- Closes the drive end of a servo motor, bolts it to the machine, and holds the front bearing and lip seal. Distances in mm run back from the mounting face.
- Machine: spigot 110 j6, 3.5 high; four M8 cap screws on the diagonals of a 130 circle, on 16 washers, driven from behind.
- Motor body: joint face at 20, bore 108; eight M5 threads at (54, 32) and (57, −22), repeated every quarter turn. The winding's insulation begins at 27.4.
- Bearing, 52 outside, from 12 to 27. A plate behind it, on four M5 screws from the front at radius 31 on the axes, must press on the ring alone. These screws' holes lead into the motor, so a sealing washer, 9 outside and 1 thick, lies under each head.
- Lip seal 42 × 7, from 2 to 9.
- Loads: 1,073 N radial at the bearing, 35 Nm torque.
- Room: 126 across the flats, 170 over the corners.
- IP65; 20,000 a year.

The piece joins a spigot, two seats and sixteen screw holes, so at 20,000 a year it is die-cast in A380 and machined only where something fits.

- The ears are 10 mm thick. Torque loads each M8 screw with only 35,000 / 65 / 4 = 135 N. Scoops of radius 8.5 mm behind them clear the washers by 0.5 mm.
- The bearing hub ends at 25 mm, so the ring stands 2 mm proud and the plate can clamp it without touching the hub.
- A 3 mm wall at 38 mm bore separates seal and bearing and is the shoulder for both.
- Between hub and rim the back follows the recessed face, which keeps the web at 3 mm. Eight ribs stiffen it.
- A 107.96 mm pilot enters the body's bore. Its groove leaves 1.15 mm for a 1.5 mm O-ring.
- The M5 heads at the rim are sunk 5 mm, below the mounting face.

CAD program (CadQuery, mm):

```python
"""Flange. z = 0 is the mounting face and +Z points to the machine, so distances back from the face are negative."""

import cadquery as cq
from math import cos, hypot, radians, sin, sqrt, tan

AXIS_HEIGHT = 63
DRAFT, CORE_DRAFT, STOCK = 1, 2, 0.5
Z_HOUSING = -20
LEAD_IN, EDGE = 0.5, 0.3
CLEARANCE = {3: 3.4, 4: 4.5, 5: 5.5, 6: 6.6}
SPIGOT_D, SPIGOT_H = 110, 3.5
BOLT_CIRCLE, BOLT_HOLE, BOLT_SINK = 130, 9, 12
FLANGE_CORNERS, FLANGE_FLAT, FLANGE_CROWN, EAR_T = 155, 15, (41, 61.2), 10
NECK_HALF, NECK_ROOT_R, NECK_EDGE_R, NECK_STEP = 39, 9, 1.5, 0.2
SCOOP_R = 8.5
RECESS_D, Z_RECESS = 105, -8.5
HUB_FACE_D, Z_HUB_FACE = 82, -3
SEAL_BOSS_D, SEAL_BOSS_FOOT_D, Z_SEAL_BOSS = 47, 51, -1.2
HUB_SCREW_R, HUB_SINK, Z_HUB_SCREW = 31, 10.5, -11
FLANGE_SCREW_AT, FLANGE_SINK, Z_FLANGE_SCREW = ((54, 32), (57, -22)), 9.5, -5
FIELD_W, FIELD_DEPTH, Z_FIELD = 38, 0.8, (-31, -EAR_T)
BORE_D, PILOT_L, PILOT_BORE = 108, 5.5, 102.6
PILOT_D = BORE_D - 0.04
PILOT_GROOVE_D, GROOVE_W, Z_PILOT_RING = 105.7, 2, -22.5
Z_WEB, FRONT_HUB_D, HUB_BOSS_D, RIB_T = -11.5, 58, 15.5, 3
NECK_RELIEF, EAR_RELIEF = (57, 35.5), (70.5, 37.5)  # radius and angle
TIE_AT = (54, -32)
ARM_POCKET_REACH, ARM_POCKET_AT, ARM_POCKET_W = 60, 5, 43
WALL = 4
FRONT_BEARING, Z_FRONT_BEARING = (25, 52, 15), -27
Z_CLIP = Z_FRONT_BEARING + FRONT_BEARING[2]
SEAL, Z_SEAL = (30, 42, 7), -9
SEAL_SHOULDER_D = 38
RING_PROUD = 2
Z_HUB_END = Z_FRONT_BEARING + RING_PROUD


def polar(r, angle):
    return r * cos(radians(angle)), r * sin(radians(angle))


def turned(point, angle):
    c, s = polar(1, angle)
    return point[0] * c - point[1] * s, point[0] * s + point[1] * c


def lean(height, angle=DRAFT):
    return height * tan(radians(angle))


QUARTERS = (0, 90, 180, 270)
BOLTS = [polar(BOLT_CIRCLE / 2, a + 45) for a in QUARTERS]
TIES = [turned(TIE_AT, a) for a in QUARTERS]
FLANGE_SCREWS = [turned(p, a) for a in QUARTERS for p in FLANGE_SCREW_AT[::-1]]
HUB_SCREWS = [polar(HUB_SCREW_R, a) for a in QUARTERS]


def level(z):
    return cq.Workplane("XY", origin=(0, 0, z))


def ring(*points):
    """A revolved section, from (radius, z) corners; a third number rounds that corner."""
    corners = [p[:2] for p in points]
    section = cq.Sketch().polygon([*corners, corners[0]])
    for r, z, radius in (p for p in points if len(p) == 3):
        section = section.reset().vertices(cq.selectors.NearestToPointSelector((r, z, 0))).fillet(radius)
    return cq.Workplane("XZ").placeSketch(section.reset()).revolve(360, (0, 0, 0), (0, 1, 0))


def core_pins(points, z, d, depth, draft=CORE_DRAFT):
    """Tapered cored holes, from z down: the lead for a drill."""
    return level(z).pushPoints(points).circle(d / 2).extrude(-depth, taper=draft)


def flange_rim():
    flat = cq.Edge.makeLine(cq.Vector(-FLANGE_FLAT, AXIS_HEIGHT, 0), cq.Vector(FLANGE_FLAT, AXIS_HEIGHT, 0))
    crown = cq.Edge.makeTangentArc(flat.endPoint(), cq.Vector(1, 0, 0), cq.Vector(*FLANGE_CROWN, 0))
    corner = cq.Edge.makeTangentArc(crown.endPoint(), crown.tangentAt(1), cq.Vector(*polar(FLANGE_CORNERS / 2, 45), 0))
    side = [flat, crown, corner, crown.mirror("YZ"), corner.mirror("YZ")]
    return cq.Wire.assembleEdges([e.rotate(cq.Vector(0, 0, 0), cq.Vector(0, 0, 1), a) for a in QUARTERS for e in side])


def flange_casting():
    top, back, hub_end = SPIGOT_H + STOCK, Z_HOUSING - STOCK, Z_HUB_END - STOCK
    pilot_end = back - PILOT_L
    # Crowned plate, with a fine step down to the neck
    rim = flange_rim()
    casting = (
        cq.Workplane("XY").add(rim).toPending()
        .extrude(-EAR_T - STOCK, taper=DRAFT)
        .translate((0, 0, STOCK))
    )
    neck = (
        cq.Workplane("XY").add(rim).toPending()
        .offset2D(-lean(EAR_T + STOCK) - NECK_STEP)
        .extrude(back + EAR_T, taper=DRAFT)
        .translate((0, 0, -EAR_T))
    )
    casting = casting.union(neck)
    # Corners cut back behind the ears
    casting = casting.cut(
        level(back)
        .rarray(2 * NECK_HALF + 50, 2 * NECK_HALF + 50, 2, 2)
        .rect(50 - 2 * NECK_ROOT_R, 50 - 2 * NECK_ROOT_R)
        .offset2D(NECK_ROOT_R)
        .extrude(-EAR_T - back, taper=DRAFT)
    )
    casting = (
        casting.edges()
        .filter(lambda e: back + 1 < e.Center().z < -EAR_T - 1)
        .sort(lambda e: hypot(e.Center().x, e.Center().y))[-8:]
        .fillet(NECK_EDGE_R)
    )
    # Scoops for the heads of the mounting screws
    casting = casting.cut(
        level(back).pushPoints(BOLTS).circle(SCOOP_R + lean(-EAR_T - back)).extrude(-EAR_T - back, taper=DRAFT)
    )
    # Fields in both flanks
    field_y = AXIS_HEIGHT - FIELD_DEPTH + 5
    casting = casting.cut(
        level(back)
        .pushPoints([(0, -field_y), (0, field_y)])
        .rect(FIELD_W - 2, 10 - 2)
        .offset2D(1)
        .extrude(Z_FIELD[1] - back, taper=DRAFT)
    )
    # Spigot in front, pilot behind
    casting = casting.union(level(STOCK).circle(SPIGOT_D / 2 + STOCK + 0.1).extrude(SPIGOT_H, taper=CORE_DRAFT))
    casting = casting.union(level(back).circle(BORE_D / 2 + STOCK + 0.1).extrude(-PILOT_L, taper=CORE_DRAFT))
    # The back follows the face, round the bearing hub
    casting = casting.cut(ring(
        (FRONT_HUB_D / 2, hub_end), (FRONT_HUB_D / 2 + 0.7, Z_HUB_FACE - RIB_T, 1),
        (HUB_FACE_D / 2 - RIB_T, Z_HUB_FACE - RIB_T, 1), (HUB_FACE_D / 2 - RIB_T + 0.6, Z_WEB, 1),
        (PILOT_BORE / 2 - 0.5, Z_WEB, 1), (PILOT_BORE / 2, pilot_end), (0, pilot_end), (0, hub_end),
    ))
    casting = casting.union(
        level(Z_HUB_FACE - RIB_T)
        .pushPoints(HUB_SCREWS)
        .circle(HUB_BOSS_D / 2)
        .extrude(hub_end - Z_HUB_FACE + RIB_T, taper=3 * CORE_DRAFT)
    )
    casting = casting.union(
        level(Z_HUB_FACE - RIB_T)
        .polarArray(HUB_FACE_D / 2 - WALL, 0, 360, 4)
        .rect(2 * RIB_T, HUB_SINK + 1)
        .extrude(Z_WEB - Z_HUB_FACE + RIB_T, taper=CORE_DRAFT)
    )
    casting = casting.union(
        level(Z_HUB_FACE - RIB_T)
        .polarArray((FRONT_HUB_D + PILOT_BORE) / 4, 0, 360, 8)
        .rect((PILOT_BORE - FRONT_HUB_D) / 2 + 2, RIB_T)
        .extrude(Z_HOUSING - Z_HUB_FACE + RIB_T, taper=CORE_DRAFT)
    )
    # Face recess round the raised hub and the seal boss
    casting = casting.cut(ring(
        (0, top), (RECESS_D / 2, top), (RECESS_D / 2 - 0.6, Z_RECESS, 1), (HUB_FACE_D / 2 + 0.6, Z_RECESS, 1),
        (HUB_FACE_D / 2, Z_HUB_FACE, 1), (SEAL_BOSS_FOOT_D / 2, Z_HUB_FACE, 1), (SEAL_BOSS_D / 2 + 0.5, Z_SEAL_BOSS, 1),
        (0, Z_SEAL_BOSS),
    ))
    # Cored seats for seal and bearing
    seal_r, seat_r, hole_r = SEAL[1] / 2 - STOCK, FRONT_BEARING[1] / 2 - STOCK, SEAL_SHOULDER_D / 2 - STOCK
    casting = casting.cut(ring(
        (0, 0), (seal_r + 0.15, 0), (seal_r - 0.15, Z_SEAL + STOCK, 0.6), (hole_r, Z_SEAL + STOCK),
        (hole_r + 0.15, Z_CLIP - STOCK), (seat_r - 0.25, Z_CLIP - STOCK, 0.6), (seat_r + 0.2, hub_end), (0, hub_end),
    ))
    # Pockets that thin the neck from behind
    inner = BORE_D / 2 + 1.2
    low, high = ARM_POCKET_AT - ARM_POCKET_W / 2, ARM_POCKET_AT + ARM_POCKET_W / 2
    start, end = (sqrt(inner**2 - low**2), low), (sqrt(inner**2 - high**2), high)
    outline = (
        cq.Sketch()
        .segment(start, (ARM_POCKET_REACH, low))
        .segment((ARM_POCKET_REACH, low), (ARM_POCKET_REACH, high))
        .segment((ARM_POCKET_REACH, high), end)
        .arc(end, (inner, 0), start)
        .assemble()
        .reset()
        .vertices()
        .fillet(1.5)
        .reset()
    )
    pocket = level(back).placeSketch(outline).extrude(-RIB_T - back, taper=1.5 * DRAFT)
    for a in QUARTERS:
        casting = casting.cut(pocket.rotate((0, 0, 0), (0, 0, 1), a))
    casting = casting.cut(
        level(back)
        .pushPoints(TIES)
        .circle(4.3)
        .pushPoints([polar(NECK_RELIEF[0], a + side * NECK_RELIEF[1]) for a in QUARTERS for side in (1, -1)])
        .circle(2)
        .extrude(-RIB_T - back, taper=1.5 * DRAFT)
    )
    # Reliefs behind the ears
    casting = casting.cut(
        level(-EAR_T)
        .pushPoints([polar(EAR_RELIEF[0], a + side * EAR_RELIEF[1]) for a in QUARTERS for side in (1, -1)])
        .circle(3.6 / 2)
        .extrude(EAR_T - RIB_T, taper=CORE_DRAFT)
    )
    # Cored holes
    return (
        casting
        .cut(core_pins(BOLTS, STOCK, BOLT_HOLE - STOCK, EAR_T - 1, DRAFT))
        .cut(core_pins(BOLTS, STOCK, BOLT_SINK, 2.5, 45))
        .cut(core_pins(FLANGE_SCREWS, STOCK, FLANGE_SINK - STOCK, -Z_FLANGE_SCREW))
        .cut(core_pins(FLANGE_SCREWS, STOCK, CLEARANCE[5] - EDGE, -Z_HOUSING - STOCK, DRAFT))
        .cut(core_pins(HUB_SCREWS, Z_HUB_FACE, HUB_SINK - STOCK, Z_HUB_FACE - Z_HUB_SCREW - STOCK))
        .cut(core_pins(HUB_SCREWS, Z_HUB_FACE, CLEARANCE[5] - STOCK, Z_HUB_FACE - hub_end - 2))
    )


def flange_bore():
    """(radius, z) corners of the seal seat and the bearing seat, from the front."""
    seal_r, seat_r = SEAL[1] / 2, FRONT_BEARING[1] / 2
    return [(seal_r + LEAD_IN, Z_SEAL_BOSS), (seal_r, Z_SEAL_BOSS - LEAD_IN), (seal_r, Z_SEAL), (SEAL_SHOULDER_D / 2, Z_SEAL),
            (SEAL_SHOULDER_D / 2, Z_CLIP), (seat_r, Z_CLIP), (seat_r, Z_HUB_END + LEAD_IN), (seat_r + LEAD_IN, Z_HUB_END)]


far, pilot_r, pilot_end = FLANGE_CORNERS / 2 + 1, PILOT_D / 2, Z_HOUSING - PILOT_L
flange = flange_casting()
# Face and spigot
flange = flange.cut(ring(
    (far, 0), (SPIGOT_D / 2, 0), (SPIGOT_D / 2, SPIGOT_H - LEAD_IN), (SPIGOT_D / 2 - LEAD_IN, SPIGOT_H),
    (HUB_FACE_D / 2, SPIGOT_H), (HUB_FACE_D / 2, SPIGOT_H + 1), (far, SPIGOT_H + 1),
))
# Joint face and pilot with its O-ring groove
flange = flange.cut(ring(
    (far, Z_HOUSING), (pilot_r, Z_HOUSING), (pilot_r, Z_PILOT_RING + GROOVE_W / 2),
    (PILOT_GROOVE_D / 2, Z_PILOT_RING + GROOVE_W / 2), (PILOT_GROOVE_D / 2, Z_PILOT_RING - GROOVE_W / 2),
    (pilot_r, Z_PILOT_RING - GROOVE_W / 2), (pilot_r, pilot_end + LEAD_IN), (pilot_r - LEAD_IN, pilot_end),
    (HUB_FACE_D / 2, pilot_end), (HUB_FACE_D / 2, Z_HUB_END), (0, Z_HUB_END), (0, pilot_end - 1),
    (far, pilot_end - 1),
))
flange = flange.cut(ring((0, Z_SEAL_BOSS), *flange_bore(), (0, Z_HUB_END)))
flange = flange.pushPoints(BOLTS).cskHole(BOLT_HOLE, BOLT_SINK, 90, depth=EAR_T + 1)
flange = flange.pushPoints(FLANGE_SCREWS).cboreHole(CLEARANCE[5], FLANGE_SINK, -Z_FLANGE_SCREW)
flange = flange.pushPoints(HUB_SCREWS).cboreHole(CLEARANCE[5], HUB_SINK, -Z_HUB_SCREW)

result = flange
```
